- Cover of a motor's signal box. It holds the data socket, so it takes the push and pull of the plug.
- Datum: the box's swivel axis; x toward the socket; the motor's pad is z = 0.
- It sits on a tray at z = 9.7, from x = −13.7 to 55.5 and 26.6 wide. The tray's lip is 7 high, 1.8 inside that outline, and ends at x = 48.5.
- Screws, M2.5: two from below at (51.5, ±8), reaching z = 13.5; one from the front at z = 13.2, into the tray.
- The socket's collar, 19.6 square with rounded corners, leaves through the back at x = 50.3, centred at z = 30.2. Its flange bears on the inside.
- A cable loop inside reaches z = 38.
- A power outlet swings past the front: ahead of x = −3 stay within 11.5 of the midline. Top limit z = 56.
- A name goes on the roof, 38 x 13.
- IP64. 30,000 a year.

The plug's force should end in metal, not in the electronics, so the hood is a die-cast aluminium shell with the collar's flange behind its back wall. The flange takes the pull; only glue takes the push.

The wall is 1.6 at the seam. Outside draft is 1° and inside draft 1.8°, so it thickens toward the roof and the core lets go. Only the collar's window needs a slide.

The roof's crest is at z = 42.7, which clears the cable loop. The name field is sunk by 0.7 from x = 32 back; ahead of that the roof slopes down, and at the field's front end, x = 6, only 0.2 is left. Under it a pad keeps 1.2 of metal.

In plan the front is a nose 22.6 wide, clear of the power outlet. The cheeks widen to 26.6 from there. Behind the back wall a low step, up to z = 17, holds the two threads for the screws from below, which engage over 3.8 mm. The front screw passes a plain 2.9 hole and draws the hood against the tray. For IP64 the seam is closed with sealant; the front screw needs some under its head too, because its hole opens inside the seam. The collar has play in its window, so its glue must run all the way round.

CAD program (CadQuery, mm):

```python
"""Box hood."""

from math import radians, tan
import cadquery as cq

DRAFT = 1
PITCH = {2.5: 0.45, 3: 0.5, 4: 0.7, 5: 0.8, 6: 1}
CLEAR = {2.5: 2.9, 3: 3.4, 4: 4.5, 5: 5.5}
HOOD_TAP = 4.6
BOX_FRONT, BOX_CHEEK, BOX_BACK, BOX_TAIL, NOSE_W, BOX_W = -13.7, -0.5, 50.3, 55.5, 22.6, 26.6
BOX_SEAM = 9.7
BOX_STEP = 17
BOX_TOP = 42.7
HOOD_WALL = 1.6
SOCKET_H = 30.2
SOCKET_SIZE = 19.6
FIELD_X, FIELD_L, FIELD_W, FIELD_DEPTH = 25, 38, 13, 0.7  # the sunk name field in the roof
FIELD_WALL = 1.2
HOOD_SCREW_XY = (51.5, 8)
HOOD_DRAFT = 1.8
NOSE_SCREW_H = 13.2

HOOD_SCREWS = [(HOOD_SCREW_XY[0], side * HOOD_SCREW_XY[1]) for side in (1, -1)]


def drill_depth(size, thread):
    return round(thread + 1.6 * PITCH[size], 1)


def tapped_hole(size, thread):
    """A blind thread up from z = 0, with its core hole."""
    core = cq.Workplane("XY").circle((size - PITCH[size]) / 2).extrude(drill_depth(size, thread))
    return core.union(cq.Workplane("XY").circle(size / 2).extrude(thread))


def box_plan(back, less=0):
    """The box from above: a narrow nose, and cheeks from there to the back."""
    nose, wide, cheek = NOSE_W / 2 - less, BOX_W / 2 - less, BOX_CHEEK + less * tan(radians(22.5))
    half = [(BOX_FRONT + less, -nose), (cheek - (wide - nose), -nose), (cheek, -wide), (back - less, -wide)]
    points = [*half, *[(x, -y) for x, y in half[::-1]], half[0]]
    return cq.Sketch().polygon(points).vertices("<X or >X").fillet(1.5 if less else 1)


def roof_line(start, drop, crest, less):
    """The side of the hood: an arc that rises by drop from start to crest, then runs level."""
    top = BOX_TOP - less
    return (
        cq.Workplane("XZ")
        .moveTo(BOX_TAIL, top)
        .lineTo(crest, top)
        .tangentArcPoint((start, top - drop), relative=False)
        .lineTo(start, 0)
        .lineTo(BOX_TAIL, 0)
        .close()
    )


def hood_body(less, draft):
    height = BOX_TOP - BOX_SEAM + 1
    seam = cq.Workplane("XY", origin=(0, 0, BOX_SEAM))
    roof = (
        seam.rect(4 * BOX_TAIL, NOSE_W - 2 * less)
        .extrude(height, taper=draft)
        .union(roof_line(BOX_CHEEK - 3, 6.6, BOX_BACK, less - 2).extrude(BOX_W, both=True))
        .intersect(roof_line(BOX_FRONT - 1, 1.6, 32, less).extrude(BOX_W, both=True))
    )
    body = (
        cq.Workplane("XY", origin=(0, 0, BOX_SEAM))
        .placeSketch(box_plan(BOX_BACK, less))
        .extrude(height, taper=draft)
    )
    return body.intersect(roof)


def rounded_field(length, width, radius, z, taper):
    field = cq.Sketch().rect(length, width).vertices().fillet(radius)
    return cq.Workplane("XY", origin=(FIELD_X, 0, z)).placeSketch(field).extrude(1, taper=taper)


def collar_outline(less=0):
    """A rounded square with crowned sides."""
    half = SOCKET_SIZE / 2 - less
    return (
        cq.Sketch()
        .segment((1 - half, -half), (half - 1, -half))
        .arc((half - 1, -half), (half, 0), (half - 1, half))
        .segment((half - 1, half), (1 - half, half))
        .arc((1 - half, half), (-half, 0), (1 - half, -half))
        .assemble()
        .vertices()
        .fillet(3 - less)
    )


def hood_window():
    return (
        cq.Workplane("YZ", origin=(BOX_BACK - 3, 0, SOCKET_H))
        .placeSketch(collar_outline(-0.05))
        .extrude(3.2, taper=-2)
    )


def box_hood_shell():
    step = (
        cq.Workplane("XY", origin=(0, 0, BOX_SEAM))
        .placeSketch(box_plan(BOX_TAIL))
        .extrude(BOX_STEP - BOX_SEAM, taper=DRAFT)
    )
    # the sunk name field
    field = rounded_field(FIELD_L, FIELD_W, 1, BOX_TOP - FIELD_DEPTH, -15)
    return hood_body(0, DRAFT).union(step).cut(field)


def box_hood_room():
    slot = (
        cq.Workplane("XY", origin=(HOOD_SCREW_XY[0] + 0.6, 0, BOX_SEAM))
        .slot2D(9, 3.4, 90)
        .extrude(5, taper=4.5)
    )
    # a pad backs the name field
    pad = rounded_field(FIELD_L + 1, FIELD_W + 1, 1.5, BOX_TOP - FIELD_DEPTH - FIELD_WALL, -45)
    return hood_body(HOOD_WALL, HOOD_DRAFT).union(slot).cut(pad)


def box_hood_casting():
    return box_hood_shell().cut(box_hood_room()).cut(hood_window())


hood = box_hood_casting()
for x, y in HOOD_SCREWS:
    hood = hood.cut(tapped_hole(2.5, HOOD_TAP).translate((x, y, BOX_SEAM)))

nose_hole = (
    cq.Workplane("YZ", origin=(BOX_FRONT, 0, NOSE_SCREW_H))
    .circle(CLEAR[2.5] / 2)
    .extrude(2 * HOOD_WALL)
)

result = hood.cut(nose_hole)
```
